Design the lift-off door in front of a compressor's switchgear, 200 a year. It lets cooling air in and keeps splashes and hands out.

Measure from the middle of the sill, on the outer face, seen from outside.

- Opening: 475 wide, 896 high. The posts' sealing faces lie 32 mm behind the outer face; their foam strip is 2 mm thick when pressed.
- Two 8 mm pegs stand 14 mm up from the sill, at 125 mm either side and 18 mm behind the face. The door rocks 12° on them, then lifts off.
- Two quarter-turn latches with 22 mm barrels, 125 mm either side. Their tongues reach 62 mm above the barrel's axis and must lap the fixed panel over the opening by 9 mm.
- A filter mat behind the door is open over 360 x 240 mm, centred 200 mm up.
- The safety switch's magnet hangs under the top edge on two 3 mm rivets, 161.5 and 183.5 mm left of centre, 22 mm behind the face.

A tray 469 x 890 mm leaves 3 mm at the sides and 6 mm on top, enough to rock the door out. Its flanges are 30 mm deep, so they press the 2 mm strip against sealing faces 32 mm back.

The lower flange has 9.6 mm holes for the 8 mm pegs; the play lets the door tilt. The latch holes are 22.5 mm, 843 mm up, which brings the tongues to 905 mm and gives the 9 mm lap.

Air enters by twelve louvres, 340 mm long at a pitch of 19 mm. The field is 223 mm high, inside the mat's open area. Each hood stands 6 mm out and opens downward, so splashes run off. Together they leave about 12 x 332 x 4.5 = 18,000 mm².

The louvres settle the process. A turret punch cuts the holes and forms the hoods in one clamping, which a laser cannot do. A press brake then folds the 1.5 mm DC01, and powder coat protects it.

The part in FreeCAD (millimetres):

```python
"""Electrical door."""

import FreeCAD as App
import Part
from FreeCAD import Vector

CAB_Y, CAB_L = 1000, 1280
FLOOR_Z = 220
SHEET_T = 1.5
CORNER_GAP = 0.5
POST_W = 125
MID_POST_W = 80
WALL_D = 30
SCREW_IN = 18
PANEL_GAP, PANEL_TOP_GAP = 3, 6
CONSOLE_Z = 1116
SIDE_BAY = (CAB_L - 2 * POST_W - MID_POST_W) / 2
DOOR_W = SIDE_BAY - 2 * PANEL_GAP
DOOR_H = CONSOLE_Z - PANEL_TOP_GAP - FLOOR_Z
LATCHES = 250  # how far apart the two latches, and the two pegs, stand
LATCH_DROP = 47
PEG_HOLE = 9.6
DEVICE_HOLE = 22.5
LOUVRE, LOUVRES, LOUVRE_PITCH, LOUVRE_Z = (340, 14, 6), 12, 19, 420
RIVET_HOLE = 3.3
X, Y, Z = Vector(1, 0, 0), Vector(0, 1, 0), Vector(0, 0, 1)
BAY_Y = CAB_Y - (SIDE_BAY + MID_POST_W) / 2
REED_Y = 895
REED_PITCH = 22
BEND_R = SHEET_T


def pierce(d, axis, *points):
    """Holes through the sheet that lies at each point."""
    return [Part.makeCylinder(d / 2, 16, p - axis * 8, axis) for p in points]


def prism(points, direction):
    return Part.Face(Part.makePolygon(points + points[:1])).extrude(direction)


def rounded_block(w, length, depth, top, r):
    """A block below z = top, with its two upper edges along y rounded."""
    block = Part.makeBox(w, length, depth, Vector(-w / 2, -length / 2, top - depth))
    edges = [e for e in block.Edges
             if abs(e.CenterOfMass.z - top) < 1e-6 and abs(abs(e.CenterOfMass.x) - w / 2) < 1e-6]
    return block.makeFillet(r, edges)


def folded(w, length, depth, t):
    """Sheet folded down along both x sides."""
    outer = rounded_block(w, length, depth, 0, BEND_R + t)
    inner = rounded_block(w - 2 * t, length + 2, depth, -t, BEND_R)
    return outer.cut(inner)


def relief(t):
    """How far a bend ends short of a box's corner."""
    return BEND_R + t + 0.5


def tray(w, h, depth, t):
    """A pan with its face on z = 0 and four flanges below."""
    pieces = []
    for turn, span, length, short in ((0, w, h, t + CORNER_GAP), (90, h, w, 0)):
        side = [folded(span, length - 2 * relief(t), depth, t)]
        for x in (-span / 2, span / 2 - t):
            side.append(Part.makeBox(t, length - 2 * short, depth - relief(t),
                                     Vector(x, short - length / 2, -depth)))
        pieces += [s.rotated(Vector(0, 0, 0), Z, turn) for s in side]
    return pieces[0].multiFuse(pieces[1:]).removeSplitter()


# The door's origin is in the middle of its lower edge
part = tray(DOOR_W, DOOR_H, WALL_D, SHEET_T).translated(Vector(0, DOOR_H / 2, 0))

holes = pierce(DEVICE_HOLE, Z, *[Vector(x, DOOR_H - LATCH_DROP, 0) for x in (-LATCHES / 2, LATCHES / 2)])
holes += pierce(PEG_HOLE, Y, *[Vector(x, 0, -SCREW_IN) for x in (-LATCHES / 2, LATCHES / 2)])
holes += pierce(RIVET_HOLE, Y, *[Vector(BAY_Y - REED_Y + dx, DOOR_H - SHEET_T, 8 - WALL_D)
                                 for dx in (-REED_PITCH / 2, REED_PITCH / 2)])
part = part.cut(holes)

length, w, h = LOUVRE
hood = prism([Vector(-length / 2, -w / 2, 0), Vector(-length / 2, w / 2, 0), Vector(-length / 2, -w / 2, h)],
             X * length)
hood = hood.common(prism([Vector(-length / 2, -w, 0), Vector(length / 2, -w, 0), Vector(0, -w, length / 2)],
                         Y * (2 * w)))
hoods = [hood.translated(Vector(0, LOUVRE_Z - FLOOR_Z + (i - (LOUVRES - 1) / 2) * LOUVRE_PITCH, 0))
         for i in range(LOUVRES)]
part = part.multiFuse(hoods).removeSplitter()
part = part.cut([s.translated(Vector(0, 0, -SHEET_T)) for s in hoods])

result = part.removeSplitter()
Part.show(result)
```
